- Supports two cables where they are tied down in front of their sockets on a drone's deck, so that tugs from a tilting camera do not reach the sockets.
- Datum: deck top, on the craft's centreline.
- Flat cable: 2.4 mm thick, from y −2.2 to 11.2, its centre at socket height, z 11.1.
- Round cable: 2.6 mm, at y −10, at about the same height.
- Twelve thin lamp leads run beneath, within y ±7.5 and up to z 1.5.
- A 2.5 mm cable tie passes through two deck slots that reach from y 12 to 17 on each side.
- The deck has a window under the middle, y ±6.5.
- Quantity: 150 a year.

The piece is a small bridge. Its top lies 9.9 mm above the deck, which puts the middle of the 2.4 mm flat cable at 11.1 mm, level with its socket. The cables need 22.5 mm side by side, so the bridge is 24 mm wide and ends where the tie slots begin. The tie then pulls almost straight down.

The opening is 19 mm wide and 6.4 mm high. It clears the lamp leads, and the two 2.5 mm legs stand on solid deck outside the window. The beam above is 3.5 mm thick.

Along the cables the saddle is only 5 mm long, enough for a 2.5 mm tie. Its upper edges are rounded by 1.2 mm so that they do not cut into the moving cable.

The tie holds it down, so it needs no screws. It is sintered in PA12 on its side; a mould for so few would cost more than the parts.

The part in build123d (millimetres):

```python
"""Cable saddle, in its place on the craft: z is from the middle of the deck, so the deck's top, the brief's datum, is at z 1.5; x is forward from the craft's middle."""

from build123d import *

DECK_T = 3
TOP = DECK_T / 2
SADDLE_X, SADDLE_L, SADDLE_W, SADDLE_TOP = 47.5, 5, 24, 11.4  # the flat and the round cable are tied down here
CUT = Mode.SUBTRACT


def block(xs, ys, zs, mode=Mode.ADD, r=0, about=Axis.Z):
    """A block between limits, its edges along one axis rounded."""
    (x0, x1), (y0, y1), (z0, z1) = sorted(xs), sorted(ys), sorted(zs)
    solid = Solid.make_box(x1 - x0, y1 - y0, z1 - z0, Plane(origin=(x0, y0, z0)))
    add(solid.fillet(r, solid.edges().filter_by(about)) if r else solid, mode=mode)


# lifts the tied cables to the height of their sockets and bridges the lamp leads
with BuildPart() as saddle:
    block((SADDLE_X - SADDLE_L / 2, SADDLE_X + SADDLE_L / 2), (-SADDLE_W / 2, SADDLE_W / 2), (TOP, SADDLE_TOP))
    fillet(saddle.edges().filter_by(Axis.Y).group_by(Axis.Z)[-1], 1.2)
    block((SADDLE_X - SADDLE_L, SADDLE_X + SADDLE_L), (2.5 - SADDLE_W / 2, SADDLE_W / 2 - 2.5), (TOP - 3, SADDLE_TOP - 3.5), CUT, 2, Axis.X)

result = saddle.part
```
